Amplifiers on a top-hat rail rattle unless the row is closed up against its end stop. This piece does the closing, from inside the rail.
- Channel: 25 mm wide, 6.5 mm deep, walls 1 mm thick. The amplifiers' undersides lie level with its mouth.
- One wall has a slot for an M3 screw, 2.5 mm above the channel's floor. Its middle is 7.5 mm from the rail's lower end, and the screw can slide at least 2 mm either way.
- The row's lower end lies 2 mm from the rail's end on one rail, and 15 mm on the other. The same piece must serve both.
- The row, 0.36 kg, is thrown at it with 50 m/s²: 18 N.
- Ten a year; tightened with the row in place.

Two row ends, one slot: the piece has to work both ways round. A body 12 mm long carries the thread in its middle, and a 2 mm lip stands at one end. From the screw it is 6 mm to the lip's inner face and 8 mm to its outer face. With the body under the long row, the inner face pushes; turned round below the short row, the outer face does. The screw then sits at 8 or 7 mm, close to the slot's middle.

The body is 6 mm high and clears the amplifiers by 0.5 mm. The lip is 9.5 mm high and overlaps their cases by 3 mm. At 20 mm wide, it slides freely in the channel.

The M3 thread, 8 mm deep, draws the body against the wall. Even 500 N of tension at a friction of 0.15 holds 75 N, against 18 N. It is milled from 6061-T6.

The model, in build123d:

```python
"""Row clamp."""

from build123d import *

PITCH = {3: 0.5, 4: 0.7, 5: 0.8, 6: 1.0}
HAT_T = 1
STOP_W = 20
STOP_LIP = 9.5
CLAMP_L, CLAMP_T, CLAMP_LIP_T, CLAMP_THREAD = 12, 6, 2, 8
CLAMP_SCREW_X = 3.5
DOWN = (Align.CENTER, Align.CENTER, Align.MAX)


def bore(d, depth):
    """A hole down from each current location."""
    Cylinder(d / 2, depth, align=DOWN, mode=Mode.SUBTRACT)


def drilled_depth(size, thread):
    return thread + 1.5 * PITCH[size]


def blind_thread(size, thread):
    bore(size, thread)
    bore(size - PITCH[size], drilled_depth(size, thread))


CLAMP_THREAD_AT = (CLAMP_L / 2, STOP_W / 2, CLAMP_SCREW_X - HAT_T)

with BuildPart() as clamp:
    Box(CLAMP_L, STOP_W, CLAMP_T, align=(Align.MIN, Align.CENTER, Align.MIN))
    Box(CLAMP_LIP_T, STOP_W, STOP_LIP, align=(Align.MAX, Align.CENTER, Align.MIN))
    with Locations(Location(CLAMP_THREAD_AT, (-90, 0, 0))):
        blind_thread(3, CLAMP_THREAD)

result = clamp.part
```
